Where each arm of a surface robot meets its hull, one M6 bolt ties together two plastic deck plates and two plastic hull ears. This part goes round that bolt, carries the ears and keeps the joint tight for years.

Heights from the lower plate's top face:
- lower plate: -8 to 0
- two 3 mm ears with a 0.1 mm bond: 43.9 to 50
- upper plate: 50 to 58
- all have 10 mm holes on one axis

Other needs:
- It must line up the two ears while the hull is bonded.
- Bolt preload is 5 kN, between a washer on top and a flange nut below, all of stainless steel; the plastic must not carry it.
- The hull pulls down on the ears with 135 N in a hoist, and pushes sideways with 50 N when the craft turns.
- Foam surrounds it, with a 14.4 mm hole up to height 40 and a wide pocket above.
- Salt water. Twenty a year.

The preload needs an unbroken metal path from washer to nut. One turned aluminium piece, 66 mm long overall, matches the distance over both plates.

Its ends are 9.8 mm spigots, 0.2 mm under the holes: 8 mm long below, and 14.1 mm above, so that the upper one passes both ears and the plate. That same spigot lines up the ears for bonding. With a 6.4 mm bore the spigot has 43 mm² of metal, and 5 kN gives 116 MPa, under half of the alloy's yield. The chamfers leave 34 mm² at the end faces, which take 146 MPa, just over half of the yield of 276 MPa.

The shank is 14 mm, which clears the foam and makes a shoulder on the lower plate. Under the ears it grows to a collar 26 mm across and 3 mm thick, inside the pocket. The collar's 430 mm² spreads 135 N to 0.3 MPa. Edges have 0.3 mm chamfers for entry. Bare aluminium wouldn't last for years: salt water creeps into the bore, where the stainless bolt speeds up the aluminium's corrosion and no rinsing reaches. So the turned sleeve gets a sealed anodised coat of 20 µm, bore included. It adds about 0.01 mm to each face, which the play round spigots and bolt takes up. Once the hull is bonded, and not before, as grease would spoil the bond, the bolt is fitted with the bore full of marine grease. It is tightened to the torque for greased threads; the dry one would overshoot 5 kN.

The part in build123d (millimetres):

```python
"""Root sleeve. Its long spigot lines up the two shells while they are bonded, and keys the hull to the deck; its collar carries their ears."""

from build123d import *

UP = (Align.CENTER, Align.CENTER, Align.MIN)
DOWN = (Align.CENTER, Align.CENTER, Align.MAX)
PLATE_T = 8
FLOAT_T = 50
SLEEVE_D, SLEEVE_BORE, SLEEVE_SEAT_D, SLEEVE_PLAY, SLEEVE_CHAMFER = 14, 6.4, 10, 0.2, 0.3
FLOAT_Z = -PLATE_T - FLOAT_T
FLANGE_T = 3
BOND = 0.1
JOINT_Z = -PLATE_T - FLANGE_T
BOWL_TOP = JOINT_Z - BOND
EAR_W = 26
ROOT_COLLAR = (EAR_W, 3)  # diameter and thickness of the root sleeve's seat for the ear
ROOT_SLEEVE = (BOWL_TOP - FLANGE_T - FLOAT_Z, PLATE_T, FLANGE_T - BOWL_TOP)


def stepped_sleeve(length, below, above, collar=None):
    with BuildPart() as sleeve:
        with Locations((0, 0, -below)):
            Cylinder((SLEEVE_SEAT_D - SLEEVE_PLAY) / 2, below + length + above, align=UP)
        chamfer(sleeve.edges().filter_by(GeomType.CIRCLE), SLEEVE_CHAMFER)
        for d, height in [(SLEEVE_D, length), *[collar] * bool(collar)]:
            with Locations((0, 0, length)):
                Cylinder(d / 2, height, align=DOWN)
            chamfer(sleeve.edges().filter_by(GeomType.CIRCLE).group_by(SortBy.RADIUS)[-1], SLEEVE_CHAMFER)
        Hole(SLEEVE_BORE / 2)
    return sleeve.part


# Sizes are before the sealed anodised coat, 0.02 thick, which covers the bore too
result = stepped_sleeve(*ROOT_SLEEVE, ROOT_COLLAR)
```
